An outdoor solar inverter is built into a shallow aluminium tray, which needs a lid. Positions are x from the middle and z from the lower edge, in mm.

- The tray's rim measures 331 x 218, with corners of radius 15.
- It has M4 threads at x ±161 (z 18.5, 82.5, 170 and 205) and at x 0 and ±95 (z 4.5 and 213.5). The screw heads are 8 across and 3.1 high.
- A 2 mm silicone cord lies in a groove 2.5 wide and 1.5 deep, centred 8.5 inside the edge. The lid must press it flush.
- Transformer cores end 0.8 below the rim. A 0.25 insulating film, 304 x 196, will be stuck inside the lid.
- Exposed metal must be earthed to the tray.
- Lid and screw heads may rise 9.5 above the rim.
- IP67, -40 to 65 °C. One person lifts the unit, so weight counts.
- 200,000 a year.

With the film in place only 0.55 mm remains over the cores, so the lid has to be flat, without ribs or dishing toward the inside. A stamped blank of 2 mm 5052 sheet does that. It weighs about 143 cm³ x 2.68 = 0.38 kg, where steel of the same thickness would weigh 1.1 kg.

The outline repeats the rim, 331 x 218 with 15 mm corners. Fourteen 4.5 mm holes give the M4 screws 0.25 mm of play all round. They lie outside the cord's groove, so no screw needs a seal of its own, and at least 2 mm of metal is left between hole and edge. The largest distance between neighbouring screws is 95 mm.

Anodising protects the sheet outdoors, but it also insulates. The seats under the screw heads are therefore masked and stay bare, and the screws earth the lid to the tray. With their heads it rises 2 + 3.1 = 5.1 mm, well inside the 9.5 mm allowed.

The model, in FreeCAD:

```python
"""Cover."""

import FreeCAD as App
import Part
from FreeCAD import Vector

LENGTH = 331
HEIGHT = 218
CORNER = 15
END = LENGTH / 2
SIDES = (-1, 1)
COVER_THICK = 2
SCREW_INSET = 4.5
M4_CLEAR = 4.5
DC_Z = 50
AC_Z = 188
COVER_SCREWS = [(side * (END - SCREW_INSET), z) for side in SIDES for z in (DC_Z - 31.5, DC_Z + 32.5, AC_Z - 18, AC_Z + 17)]
COVER_SCREWS += [(x, z) for z in (SCREW_INSET, HEIGHT - SCREW_INSET) for x in (-95, 0, 95)]

cover = Part.makeBox(LENGTH, COVER_THICK, HEIGHT, Vector(-END, 0, 0))
corners = [e for e in cover.Edges if abs(e.Length - COVER_THICK) < 1e-6]
cover = cover.makeFillet(CORNER, corners)

holes = [Part.makeCylinder(M4_CLEAR / 2, COVER_THICK, Vector(x, 0, z), Vector(0, 1, 0)) for x, z in COVER_SCREWS]
cover = cover.cut(holes)

result = cover
Part.show(result)
```
